An electric actuator raises a rail guide's carrier by a cross bolt with a 16 mm sleeve, 10 mm long, on each side of its rod. One tab on each sleeve carries half the actuator's 6 kN. It may pass pull only: with the rod run out, the carrier stands on the rail with the sleeve 30 mm below its lifting place, and may be knocked higher still, after which the sleeve must find its way back. The actuator hangs from a bolt at its top, with its motor on the side away from the carrier, so the free rod, 25 mm thick, leans toward the carrier until it touches. From the sleeve's axis when lifting, the carrier's flat steel face is 30 mm away and runs from 43 mm below to 7 mm above. The actuator's body begins 27 mm above, and nothing may hang below the carrier. It works in spray and grit; 320 a year.

To pull without ever pushing, the tab is a hook: a slot 16.4 mm wide, round at the top and open below. The sleeve lifts against the round end and simply drops away when the rod runs on. If the carrier is knocked so high that the sleeve leaves the slot, a 19 mm bevel at the mouth, on the carrier's side, leads it back in.

I cut it from 6 mm S355 by laser, which makes slot and bevel in one pass. The sleeve's 10 mm length covers the thickness with room for side play. Above the slot 9 mm of steel remains. With 3 kN on the crown, the worst section lies about 6 mm to the side, 11.6 mm high, and sees roughly 130 MPa.

The straight edge is welded to the carrier over 50 mm, where 3 kN × 30 mm gives 36 MPa. Zinc plating covers both after welding.

The model, in OpenSCAD:

```openscad
// Lower tab. One stands on each side of the lift rod and hangs on its sleeve.
// The slot is open below, so the rod only pulls, and no blow from the rail reaches it.

$fn = 96;

GUIDE_X = 1270;
FOOT = [110, 120];
FOOT_Z = [212, 262];
LIFT_X = 1185;
LIFT_LOW = 255;
TAB_T = 6;
LIFT_LEAD_IN = 19;  // at the mouth of the slots that the carrier hangs by
TAB_RIM = 17;  // round the ends of the slots
SLEEVE = [11, 16, 10];  // bore, outside and length of the sleeves on the rod's bolt

reach = GUIDE_X - FOOT[0] / 2 - LIFT_X;
low = FOOT_Z[0] - LIFT_LOW;
high = TAB_RIM;
slot = SLEEVE[1] + 0.4;

// The points of an arc of radius r that rounds corner p between its neighbours a and b.
function corner(a, p, b, r) =
    r == 0 ? [p] :
    let (
        u = (a - p) / norm(a - p),
        v = (b - p) / norm(b - p),
        half = acos(u * v) / 2,
        centre = p + (u + v) / norm(u + v) * r / sin(half),
        from = p + u * r / tan(half) - centre,
        start = atan2(from[1], from[0]),
        sweep = (180 - 2 * half) * sign(cross(v, u)),
        steps = ceil($fn * abs(sweep) / 360)
    )
    [for (i = [0 : steps]) centre + r * [cos(start + sweep * i / steps), sin(start + sweep * i / steps)]];

// A counterclockwise polygon with rounded corners; radii has one number for each corner.
module rounded(points, radii) {
    n = len(points);
    polygon([
        for (i = [0 : n - 1])
            each corner(points[(i + n - 1) % n], points[i], points[(i + 1) % n], radii[i])
    ]);
}

outline = [
    [-high, high],
    [-high, low],
    [-slot / 2, low],
    [-slot / 2, -0.2],
    [slot / 2, -0.2],
    [slot / 2, low + LIFT_LEAD_IN],
    [slot / 2 + LIFT_LEAD_IN, low],
    [reach, low],
    [reach, high]
];

module tab() {
    linear_extrude(TAB_T, center = true)
        difference() {
            rounded(outline, [12, 3, 5, 0, 0, 10, 0, 0, 0]);
            translate([0, -0.2]) circle(d = slot);
        }
}

tab();
```
